A pet robot drops treats one portion at a time. Design the piece that holds and moves them. It takes five portions, 40 g in all, of balls to 16 mm or cubes to 12 mm, and each space must leave them 24 mm to turn in. While the owner fills it, nothing may fall out.

Datum: the bowl's floor, on the drive's axis. The bowl is 82.4 mm across at its floor, and the lid's ceiling is at 19. The floor has one drop hole, a 60° sector from radius 13.5 to 40.5, with each side moved out 1 mm. Round the axis stands a collar, 12.4 across and 5 high. Through it comes a drive hub, 8.6 across, with its top at 15.3. From height 5 up, the hub has a flat 3.3 from the axis, facing 90° clockwise from the hole, seen from above. Across its top runs a slot 1.5 wide and 5 deep, pointing at the hole.

The drive gives 0.034 N·m. Owners lift the piece out by hand and wash it in hot water. 30,000 a year.

It touches food and gets washed, so I choose polypropylene, which takes hot water and detergent. It is one injection moulding.

Five portions and one closed place make six 60° pockets. Between radius 14 and 39.2 each one leaves a circle of over 24 mm. Five are open top and bottom, and the floor carries the treats until a pocket reaches the hole. The sixth has a 1.7 mm roof and stands over the hole during filling, so nothing can be put in there. The hole reaches 1 - 0.65 = 0.35 mm past each vane, and the tang's play can add about 1.4 mm at the rim: crumbs can fall there, treats cannot. The pockets widen slightly downward, so treats do not wedge on the way out.

The outside is 81.2 mm across, 0.6 mm clear of the bowl all round. The hub is a bell over the collar and hangs on the drive hub's top, which keeps the carousel 0.5 mm off the floor.

A tang 1.2 mm thick drops into the slot and takes the torque: about 34 / 7 = 5 N at each end. A flat in the bore lets it on one way only, so the roofed pocket is always where the drive expects it.

CAD program (FreeCAD, mm):

```python
"""Carousel. z = 0 is its underside, 0.5 mm above the bowl's floor, and the drop hole lies toward -x."""

import math
import FreeCAD as App
import Part
from FreeCAD import Vector

RIB_DRAFT = 0.6
COLLAR_H = 5
POCKETS = 6
POCKET_RS = (14, 39.2)
CAROUSEL_R = 40.6
CAROUSEL_H = 16.5
CAROUSEL_WALL = 1.7
VANE_T = 1.3
DRIVE_D = 8.6
DRIVE_FLAT = 3.3
TANG_T = 1.2
TANG_H = 4.5


def tan(degrees):
    return math.tan(math.radians(degrees))


def post(d, tip, root, draft=RIB_DRAFT):
    """A round post along z, d across at its tip and drafted toward its root; a negative draft gives a core pin, d across at its mouth."""
    length = root - tip
    return Part.makeCone(d / 2, d / 2 + length * tan(draft), length, Vector(0, 0, tip))


def rib(long, wide, tip, root, draft=RIB_DRAFT):
    """A drafted rib along z, long (x) by wide (y) at its tip."""
    grow = 2 * abs(root - tip) * tan(draft)
    wires = []
    for g, z in ((0, tip), (grow, root)):
        x, y = (long + g) / 2, (wide + g) / 2
        wires.append(Part.makePolygon([Vector(-x, -y, z), Vector(x, -y, z), Vector(x, y, z), Vector(-x, y, z), Vector(-x, -y, z)]))
    return Part.makeLoft(wires, True, True)


def sector(inner, outer, angle, grow=0.0, corner=2.0):
    """A sector of a ring about +x, with its sides moved out by grow."""
    half = math.radians(angle / 2)
    along = Vector(math.cos(half), math.sin(half), 0)
    across = Vector(math.sin(half), -math.cos(half), 0)
    reach = corner - grow
    bends = []
    for radius, step in ((inner, corner), (outer, -corner)):
        centre = along * math.sqrt((radius + step) ** 2 - reach ** 2) + across * reach
        on_side = centre - across * corner
        on_ring = centre * (radius / (radius + step))
        middle = centre + ((on_side + on_ring) * 0.5 - centre).normalize() * corner
        bends.append((on_ring, middle, on_side))
    (a1, m1, s1), (a2, m2, s2) = bends
    (b1, n1, t1), (b2, n2, t2) = [[Vector(p.x, -p.y, 0) for p in bend] for bend in bends]
    return Part.Wire([
        Part.Arc(a1, m1, s1).toShape(),
        Part.LineSegment(s1, s2).toShape(),
        Part.Arc(s2, m2, a2).toShape(),
        Part.Arc(a2, Vector(outer, 0, 0), b2).toShape(),
        Part.Arc(b2, n2, t2).toShape(),
        Part.LineSegment(t2, t1).toShape(),
        Part.Arc(t1, n1, b1).toShape(),
        Part.Arc(b1, Vector(inner, 0, 0), a1).toShape(),
    ])


def keyed(d, flat, start, end, draft=RIB_DRAFT):
    """A round core with a flat toward +y, narrowing from start to end."""
    shrink = (end - start) * tan(draft)
    side = Part.makePolygon([
        Vector(-d, -d, start),
        Vector(-d, flat, start),
        Vector(-d, flat - shrink, end),
        Vector(-d, -d, end),
        Vector(-d, -d, start),
    ])
    return post(d, start, end, -draft).common(Part.Face(side).extrude(Vector(2 * d, 0, 0)))


def pocket(high=CAROUSEL_H):
    inner, outer = POCKET_RS
    shrink = high * tan(RIB_DRAFT)
    mouth = sector(inner, outer, 360 / POCKETS, -VANE_T / 2, 3)
    top = sector(inner + shrink, outer - shrink, 360 / POCKETS, -VANE_T / 2 - shrink, 3 - shrink)
    top.translate(Vector(0, 0, high))
    return Part.makeLoft([mouth, top], True, True)


roof, sleeve = CAROUSEL_H - CAROUSEL_WALL, COLLAR_H + 0.5
carousel = post(2 * CAROUSEL_R, 0, CAROUSEL_H, draft=-RIB_DRAFT)
for i in range(POCKETS):
    high = roof if i == POCKETS // 2 else CAROUSEL_H  # all but the one over the hole are open
    carousel = carousel.cut(pocket(high).rotated(Vector(0, 0, 0), Vector(0, 0, 1), i * 360 / POCKETS))
carousel = carousel.cut(post(2 * (POCKET_RS[0] - CAROUSEL_WALL + 0.2), 0, roof, draft=-RIB_DRAFT))  # the hub is a bell over the bowl's collar
carousel = carousel.fuse(post(DRIVE_D + 3.2, sleeve, roof + 0.5))
carousel = carousel.cut(keyed(DRIVE_D + 0.1, DRIVE_FLAT + 0.15, sleeve, roof))  # it lifts off the drive hub
carousel = carousel.fuse(rib(DRIVE_D + 1.5, TANG_T, roof - TANG_H, roof + 0.5))  # the tang

result = carousel.removeSplitter()
Part.show(result)
```
